- Lower body of a pool floor cleaner: holds wet dirt (0.5 kg) and carries the running gear.
- Datum: machine centre, pool floor z = 0, x along travel.
- Axles 7.94 across at x ±152, z 60; spacers seat at y ±120. Wheels 120 across, inner faces at y ±150.
- Deck joins at z 76; its eight screw bosses end at z 74, at (±197, ±93) and (±58, ±129).
- Side latches, 65.4 wide, swing on 4 x 67.5 pins at y ±131, z 25. Each pulls up with 68 N. Bumps on their cheeks, 0.85 high at y ±126.3, z 66 to 69, snap behind ridges in the tray.
- Washers 12 x 1.6 on 3.5 x 13 screws at (±19, ±126.2) close the pins' seats from below.
- The latches hold the hood, whose legs reach down to z 52 in the latches' pockets. A slot in each leg at x -4, 3.6 wide at its top, lets the hood on one way round only.
- Rollers 22 x 8 on 3 x 20 pins at x ±205, z 15.5.
- Two rubber intake flaps and two drain flaps, 36 x 138, with three studs at 50 pitch.
- Squeegees 170 long at x ±22; ballast bars at x -98 and 0; drain screens at x ±129.
- Chlorinated water, folds of 5 mm in the liner.
- 20,000 a year.

So many seats in one shell call for injection moulding. I choose black ABS with 2.5 mm walls. The cavity forms the underside, and four slides form the axle pads.

The belly lies at z 12, clear of 5 mm folds. Between the wheels, which leave 184 mm, a 160 mm bulge on each side reaches y 148 and holds the latch in a pocket 67 wide at the top and 68.8 at the pin. The latch pin's seats open downward, so the 68 N pull presses the pin into their upper end.

Two funnels raise the intake flaps' seats to z 36, so settled dirt lies round the flaps. The drain slots stay in the belly, 17 in each row and 4.5 wide, and a groove lets each screen's sill sink 1 mm into the floor.

Wells from below let short screws reach the deck's bosses. Each roller pin snaps past two small spring jaws and bears in solid walls beside them. A 1.8 mm tongue round the top edge locates the deck.

The model, in CadQuery:

```python
"""Tray."""

import cadquery as cq
from math import cos, radians, sin, sqrt, tan

WALL = 2.5
CORNER_R, ROOT_R = WALL / 2, 0.6  # inside corners between walls, and at the roots of ribs
ENDS = SIDES = (-1, 1)
WHEEL_D = 120
AXLE_Z = WHEEL_D / 2
AXLE_X = 152
PAD_Y = 120
PAD_D = 20
SPIGOT_D = 14.4
ROLLER_X, ROLLER_Z, ROLLER_D, ROLLER_W, ROLLER_PIN = 205, 15.5, 22, 8, (3, 20)
JAW_T, JAW_W, JAW_SLIT, JAW_ROOT = 1.5, 2.5, 1.2, 20.5  # the spring jaw that keeps each end of a roller's pin in its seat, and the height of its root
JAW_CATCH, JAW_GIVE = 0.4, 0.25  # how much narrower than the pin the seat's throat is, and how far the pin can push the jaws before it meets the solid wall
JAW_X, JAW_SPAN = (ROLLER_PIN[0] + JAW_T) / 2, ROLLER_PIN[1] + 0.6
TRAY_L, TRAY_W, TRAY_R = 446, 238, 38
BULGE_L, BULGE_W, BULGE_R, BULGE_BLEND = 160, 296, 18, 8
BELLY_Z = 12
BELLY_R = 13
TRAY_DRAFT = 1.5
SEAM_Z = 76
SCALLOPS, SCALLOP_PITCH, SCALLOP_R, SCALLOP_DEPTH, SCALLOP_TILT = 4, 29, 11, 4.5, 40
POCKET_L, POCKET_Y = 67, 117  # the latch's pocket
POCKETS = [(0, s * (POCKET_Y + 25)) for s in SIDES]
TOWERS = [(e * x, s * y) for x, y in ((197, 93), (58, 129)) for e in ENDS for s in SIDES]
TOWER_Z, TONGUE_H = 74, 1.8
INTAKE_X, INTAKE_Z, INTAKE_L, INTAKE_W = 50, 36, 130, 20
DRAIN_X, DRAIN_SLOTS, DRAIN_PITCH, DRAIN_W = 118, 17, 7.5, 4.5
SCREEN_X = 129
SCREEN_FOOT = 17
SCREEN_H = 24
SCREEN_L = 146
SCREEN_T = 2
SCREEN_SINK = 1
SCREEN_SILL = 4
SCREEN_SPAN = 137
BALLAST_XS = (-98, 0)
BALLAST_T = 9.525
BALLAST_SPAN = 70
VALVE_W = 36
VALVE_L = 138
VALVE_SLOT = 15.5
STUD_PITCH = 50
STUD_D = 3.2
VALVE_X = INTAKE_X - 12.5  # the intake flap's row of studs
SQUEEGEE_X = 22
SQUEEGEE_L = 170
SQUEEGEE_T = 3
FLOOR_Z = BELLY_Z + WALL
SCREEN_Z = FLOOR_Z - SCREEN_SINK
SCREEN_CORE_Z = SCREEN_Z + SCREEN_H - 11.5
LATCH_L = 65.4
LATCH_OUT = 148.5
PIVOT_Y = 131
PIVOT_Z = 25
LATCH_PIN = (4, 67.5)
LUG_X, LUG_Z, LUG_Y = 27, 19.5, 136
KEEPER_X, KEEPER_Y, KEEPER_Z, KEEPER_DEPTH = 19, 126.2, PIVOT_Z - LATCH_PIN[0] / 2, 13  # a screwed washer under each end of the pin
HOOD_KEY_X = 4
DETENT_Y = 126.3
DETENT_RAMP = 25
DETENT_GAP = 0.12
BOSS_D = 7.2
PILOT = 2.7
CLEAR = 3.9
SMALL_BOSS = 6
SMALL_PILOT = 2.3


def outline(*points):
    """A closed outline; a point's third number rounds that corner."""
    sketch = cq.Sketch().polygon([point[:2] for point in (*points, points[0])])
    for u, v, radius in [point for point in points if len(point) == 3]:
        sketch = sketch.vertices(cq.NearestToPointSelector((u, v, 0))).fillet(radius).reset()
    return sketch


def turned(*points):
    """A solid of revolution about Z, from (radius, height) points."""
    return cq.Workplane("XZ").polyline(points).close().revolve(360, (0, 0, 0), (0, 1, 0))


def block(length, width, base, top, draft=1.0, radius=0.0):
    """A block that has its size at base and narrows toward top."""
    lean = abs(top - base) * tan(radians(draft))
    sections = []
    for z, less in ((base, 0), (top, lean)):
        section = cq.Sketch().rect(length - 2 * less, width - 2 * less)
        if radius:
            section = section.vertices().fillet(radius - less).reset()
        sections.append(section.moved(cq.Location((0, 0, z))))
    return cq.Workplane().placeSketch(*sections).loft(ruled=True)


def post(d, tip, root, draft=0.6):
    """A round post or hole that has its diameter at tip and widens toward root."""
    return turned((0, tip), (d / 2, tip), (d / 2 + abs(root - tip) * tan(radians(draft)), root), (0, root))


def domed(shape, radius):
    """The shape with the edges of its top face rounded."""
    return shape.faces(">Z").edges().fillet(radius)


def placed(shape, places):
    """Copies of the shape at points or locations."""
    return cq.Workplane().pushPoints(places).eachpoint(lambda place: shape.val().moved(place))


def blended(whole, parts, radius, rise=0):
    """The whole, rounded along the edges below the seam where its parts meet, if they rise by at least this much."""
    old = [edge for part in parts for edge in part.edges().vals()]
    known, lines = set(old), cq.Compound.makeCompound(old)

    def is_joint(edge):
        if edge in known or edge.Center().z > SEAM_Z - 1 or edge.BoundingBox().zlen < rise:
            return False
        points = [edge.positionAt(t, mode="parameter") for t in (0.3, 0.5, 0.7)]
        return any(cq.Vertex.makeVertex(*point.toTuple()).distance(lines) > 0.001 for point in points)

    return whole.edges().filter(is_joint).fillet(radius)


def joined(body, tools, radius, rise=0):
    """The body and the tools, rounded where they meet."""
    return blended(body.union(tools), (body, tools), radius, rise)


def carved(body, tools, radius=0):
    """The body less the tools, rounded where they cut it."""
    rest = body.cut(tools)
    return blended(rest, (body, tools), radius) if radius else rest


def pilot(d, mouth, floor):
    """A cored hole for a thread-forming screw, d across at half its depth."""
    return post(d - abs(floor - mouth) * tan(radians(0.6)), floor, mouth, 0.6)


def keyhole(plane, d, length, drop, catch, slit=0):
    """A seat for a pin along the plane's normal, entered from below through a narrower throat; a slit above it lets it spring open."""
    r, throat = d / 2, (d - catch) / 2
    neck = -sqrt(r**2 - throat**2)
    start = plane.workplane(offset=-length / 2)
    seat = (
        start.moveTo(throat, neck)
        .threePointArc((0, r), (-throat, neck))
        .lineTo(-throat, -r)
        .lineTo(-r - 0.2, -drop)
        .lineTo(r + 0.2, -drop)
        .lineTo(throat, -r)
        .close()
        .extrude(length)
    )
    if slit:
        top = 0.8 - slit / tan(radians(89))
        seat = seat.union(
            plane.workplane(offset=-length / 2)
            .polyline([(-0.8, 0), (0.8, 0), (top, slit), (-top, slit)])
            .close()
            .extrude(length)
        )
    return seat


def body_plan(inset):
    x, y = TRAY_L / 2 - inset, TRAY_W / 2 - inset
    u, v = BULGE_L / 2 - inset, BULGE_W / 2 - inset
    right = [(x, y, TRAY_R - inset), (u, y, BULGE_BLEND + inset), (u, v, BULGE_R - inset)]
    half = right + [(-a, b, r) for a, b, r in reversed(right)]
    return outline(*half, *[(-a, -b, r) for a, b, r in half])


def tongue_plan(inset):
    """The plan less the latches' pockets, as high as the tongue."""
    pocket = block(POCKET_L + 2 * inset, 50 + 2 * inset, SEAM_Z, SEAM_Z + TONGUE_H, 0, CORNER_R + inset)
    return (
        cq.Workplane(origin=(0, 0, SEAM_Z))
        .placeSketch(body_plan(inset))
        .extrude(TONGUE_H)
        .cut(placed(pocket, POCKETS))
    )


def tray_body(inset):
    """The tray's outer form, or what lies an inset inside it."""
    edge_x = TRAY_L / 2 - (SEAM_Z - BELLY_Z) * tan(radians(TRAY_DRAFT)) - BELLY_R
    reach, tilt = BELLY_R - SCALLOP_DEPTH + SCALLOP_R, radians(SCALLOP_TILT)
    corner, root = (CORNER_R, ROOT_R) if inset else (0, 0)
    depth = SEAM_Z - BELLY_Z - inset
    body = (
        cq.Workplane()
        .placeSketch(
            body_plan(inset).moved(cq.Location((0, 0, SEAM_Z))),
            body_plan(inset + depth * tan(radians(TRAY_DRAFT))).moved(cq.Location((0, 0, SEAM_Z - depth))),
        )
        .loft(ruled=True)
    )
    body = body.faces("<Z").edges().fillet(BELLY_R - inset)
    pocket = block(POCKET_L + 2 * inset, 50 + 2 * inset, SEAM_Z, 0, -1, CORNER_R + inset)
    body = carved(body, placed(pocket, POCKETS), corner)
    for e in ENDS:
        x, z = e * (edge_x + reach * sin(tilt)), BELLY_Z + BELLY_R - reach * cos(tilt)
        scallop = cq.Workplane().cylinder(50, SCALLOP_R + inset).rotate((0, 0, 0), (0, 1, 0), e * (90 - SCALLOP_TILT))
        row = [(x, (i - (SCALLOPS - 1) / 2) * SCALLOP_PITCH, z) for i in range(SCALLOPS)]
        body = carved(body, placed(scallop, row), corner)
    # intake funnels
    funnel = domed(block(VALVE_W + 2 * inset, VALVE_L + 2 + 2 * inset, BELLY_Z - 1, INTAKE_Z - WALL + inset, 2, 4 + inset), CORNER_R + inset / 2)
    body = carved(body, placed(funnel, [(e * INTAKE_X, 0) for e in ENDS]), corner)
    # screw wells
    well = domed(post(9 + 2 * inset, TOWER_Z - WALL + inset, BELLY_Z - 1, 1), 1 + inset / 2)
    body = carved(body, placed(well, TOWERS), corner)
    # roller housings
    size = ROLLER_D + 3 + 2 * inset, ROLLER_W + 1.6 + 2 * inset, BELLY_Z - 1, ROLLER_Z + ROLLER_D / 2 + 1.5 + inset
    housing = block(*size) if inset else domed(block(*size, 1, 1.5), ROOT_R)
    rollers = [(e * ROLLER_X, 0) for e in ENDS]
    body = carved(body, placed(housing, rollers), root)
    if inset:
        pin_room = block(ROLLER_PIN[0] + 2 * inset, JAW_SPAN + 2 * inset, BELLY_Z - 1, ROLLER_Z + 1.5 + inset)
        body = body.cut(placed(pin_room, rollers))
        body = body.cut(placed(jaw_pocket(JAW_SPAN, inset), [(e * (ROLLER_X - JAW_X), 0) for e in ENDS]))
    return body


def jaw_pocket(width, grow=0):
    """The blind pocket round a spring jaw of this width, grown."""
    return block(JAW_T + 2 * (JAW_SLIT + grow), width + 2 * (JAW_SLIT + grow), BELLY_Z - 1, JAW_ROOT + grow, 0.5)


def roller_seat():
    """The room for a roller's pin, X outward. The pin bears in the housing's solid walls; beyond them, slits free the seat's inner side as a spring jaw."""
    low, r, drop = BELLY_Z - 1, ROLLER_PIN[0] / 2, ROLLER_Z - BELLY_Z + 0.1
    back, lean = -r - JAW_T, (JAW_ROOT - low) * tan(radians(0.5))
    jaw = [(back, low), (0, low), (0, ROLLER_Z), (-r, ROLLER_Z), (lean / 2 - r, JAW_ROOT, ROOT_R), (0, JAW_ROOT), (0, JAW_ROOT + 1),
           (2 * back, JAW_ROOT + 1), (2 * back, JAW_ROOT), (back - lean, JAW_ROOT, ROOT_R)]
    slits = jaw_pocket(JAW_W).translate((-JAW_X, 0, 0)).cut(
        cq.Workplane("XZ", origin=(0, JAW_W / 2, 0)).placeSketch(outline(*jaw)).extrude(JAW_W)
    )
    seat = keyhole(cq.Workplane("XZ", origin=(0, 0, ROLLER_Z)), ROLLER_PIN[0], JAW_SPAN, drop, JAW_CATCH)
    seat = seat.union(keyhole(cq.Workplane("XZ", origin=(-JAW_GIVE, 0, ROLLER_Z)), ROLLER_PIN[0], JAW_SPAN - 2 * JAW_W, drop, 0))
    return seat.union(placed(slits, [(0, s * (JAW_SPAN - JAW_W) / 2) for s in SIDES]))


def latch_lug():
    """One of the ribs in the latch's pocket, on the +Y side: its foot stops the open latch, its top the shut one."""
    sections = [
        cq.Sketch().rect(WALL + 2 * grow, edge - root).moved(cq.Location((0, (root + edge) / 2, z)))
        for z, grow, root, edge in ((LUG_Z, 0, POCKET_Y - 2, LUG_Y), (SEAM_Z, 0.5, POCKET_Y - 1, LATCH_OUT - WALL - 0.03))
    ]
    seat = keyhole(cq.Workplane("YZ", origin=(0, PIVOT_Y, PIVOT_Z)), LATCH_PIN[0], 10, PIVOT_Z - LUG_Z + 0.1, 0.6, 12)
    return cq.Workplane().placeSketch(*sections).loft(ruled=True).cut(seat)


def latch_keeper():
    """The boss for a washer that closes the pin's seat from below, with its rib."""
    rib = block(1.6, 8, KEEPER_Z, SEAM_Z, -0.5).translate((0, POCKET_Y + 2.5, 0))
    boss = post(BOSS_D, KEEPER_Z, SEAM_Z).translate((0, KEEPER_Y, 0))
    return (
        joined(rib, boss, ROOT_R, 40)
        .cut(pilot(PILOT, KEEPER_Z, KEEPER_Z + KEEPER_DEPTH).translate((0, KEEPER_Y, 0)))
        .cut(post(4.4, KEEPER_Z + KEEPER_DEPTH + 1.5, SEAM_Z, 0.7).translate((0, KEEPER_Y, 0)))
        .cut(cq.Workplane(origin=(0, PIVOT_Y, PIVOT_Z)).box(2 * BOSS_D, LATCH_PIN[0] + 0.1, LATCH_PIN[0] + 0.1))
    )


def detent_ramp(foot, crest, y):
    """A bump between two ramps, seen from above: it stands from x = foot to x = crest."""
    run = abs(crest - foot) / tan(radians(DETENT_RAMP))
    return outline((foot, y - 0.25 - run), (crest, y - 0.25), (crest, y + 0.25), (foot, y + 0.25 + run))


def detent_ridge(end):
    """On the side wall of the +Y pocket."""
    sections = []
    for z, lean in ((SEAM_Z - 16, 0.16), (SEAM_Z, 0)):
        crest = LATCH_L / 2 + DETENT_GAP + lean
        sections.append(detent_ramp(end * (crest + 1.2), end * crest, DETENT_Y + 2.1).moved(cq.Location((0, 0, z))))
    return cq.Workplane().placeSketch(*sections).loft(ruled=True)


def on_axle(end, side, y):
    """Z points outward along an axle."""
    return cq.Location(cq.Plane((end * AXLE_X, side * y, AXLE_Z), (end, 0, 0), (0, side, 0)))


def on_both_sides(x):
    """At x on the +Y side, and turned about Z on the other."""
    return [cq.Location((e * x, 0, 0), (0, 0, 1), turn) for e in ENDS for turn in (0, 180)]


SCREEN_POSTS = [(e * SCREEN_X, s * SCREEN_SPAN / 2) for e in ENDS for s in SIDES]
BALLAST_POSTS = [(x, s * BALLAST_SPAN / 2) for x in BALLAST_XS for s in SIDES]


def make_tray():
    tray = tray_body(0).cut(tray_body(WALL))
    tray = tray.union(tongue_plan(1.35).cut(tongue_plan(WALL)))  # locates the deck
    tray = joined(tray, placed(latch_lug(), on_both_sides(LUG_X)), ROOT_R, 40)
    tray = joined(tray, placed(latch_keeper(), on_both_sides(KEEPER_X)), ROOT_R, 40)
    for e in ENDS:
        tray = tray.union(placed(detent_ridge(e), on_both_sides(0)[:2]))
    # a hood that is put on end for end stands on these, and can't be latched
    hood_keys = placed(block(2, 7, SEAM_Z - 20, SEAM_Z, -0.5), [(-HOOD_KEY_X, s * (POCKET_Y + 2)) for s in SIDES])
    tray = joined(tray, hood_keys, ROOT_R, 10)

    # axle pads
    axles = [on_axle(e, s, PAD_Y) for e in ENDS for s in SIDES]
    pad = turned((0, -2.6), (PAD_D / 2 + 0.1, -2.6), (PAD_D / 2, 0), (SPIGOT_D / 2, 0), (SPIGOT_D / 2, 2.4), (SPIGOT_D / 2 - 0.6, 3), (0, 3))
    bore = turned((0, -6), (4.05, -6), (4.1, 2.4), (4.6, 3), (0, 3))
    tray = tray.union(placed(pad, axles)).cut(placed(bore, axles))
    tray = tray.cut(cq.Workplane(origin=(0, 0, TOWER_Z)).pushPoints(TOWERS).cylinder(8, CLEAR / 2))

    # a groove takes each drain screen's sill, so that the tray drains to 1 mm
    groove = block(2 * (SCREEN_FOOT + SCREEN_SILL) + 0.6, SCREEN_L + 2 * SCREEN_T + 1.6, SCREEN_Z, FLOOR_Z + 1, -2).cut(
        block(2 * SCREEN_FOOT - 3, SCREEN_L - 0.6, SCREEN_Z, FLOOR_Z + 1, 2)
    )
    tray = tray.cut(placed(groove, [(e * SCREEN_X, 0) for e in ENDS]))
    for places, top, root in ((SCREEN_POSTS, SCREEN_Z + SCREEN_H, ROOT_R), (BALLAST_POSTS, FLOOR_Z + BALLAST_T, 0.2)):
        tray = joined(tray, placed(post(SMALL_BOSS, top, FLOOR_Z - 1), places), root)
        tray = tray.cut(placed(pilot(SMALL_PILOT, top, top - 9.8), places))
    tray = tray.cut(placed(post(3, SCREEN_CORE_Z, BELLY_Z - 1), SCREEN_POSTS))  # cored from below

    for e in ENDS:  # the underside
        for x, z in ((VALVE_X, INTAKE_Z), (DRAIN_X, BELLY_Z)):
            tray = tray.cut(cq.Workplane(origin=(e * x, 0, z)).rarray(1, STUD_PITCH, 1, 3).cylinder(8, STUD_D / 2))
        tray = (
            tray.cut(cq.Workplane(origin=(e * (VALVE_X + VALVE_SLOT), 0, INTAKE_Z)).box(INTAKE_W, INTAKE_L, 8))
            .cut(
                cq.Workplane(origin=(e * (DRAIN_X + VALVE_SLOT), 0, BELLY_Z))
                .rarray(1, DRAIN_PITCH, 1, DRAIN_SLOTS)
                .box(INTAKE_W, DRAIN_W, 8)
            )
            .cut(cq.Workplane(origin=(e * SQUEEGEE_X, 0, BELLY_Z)).box(SQUEEGEE_T, SQUEEGEE_L + 0.4, 8))
            .cut(placed(roller_seat(), [cq.Location((e * ROLLER_X, 0, 0), (0, 0, 1), 90 - 90 * e)]))
        )
    return tray


result = make_tray()
```
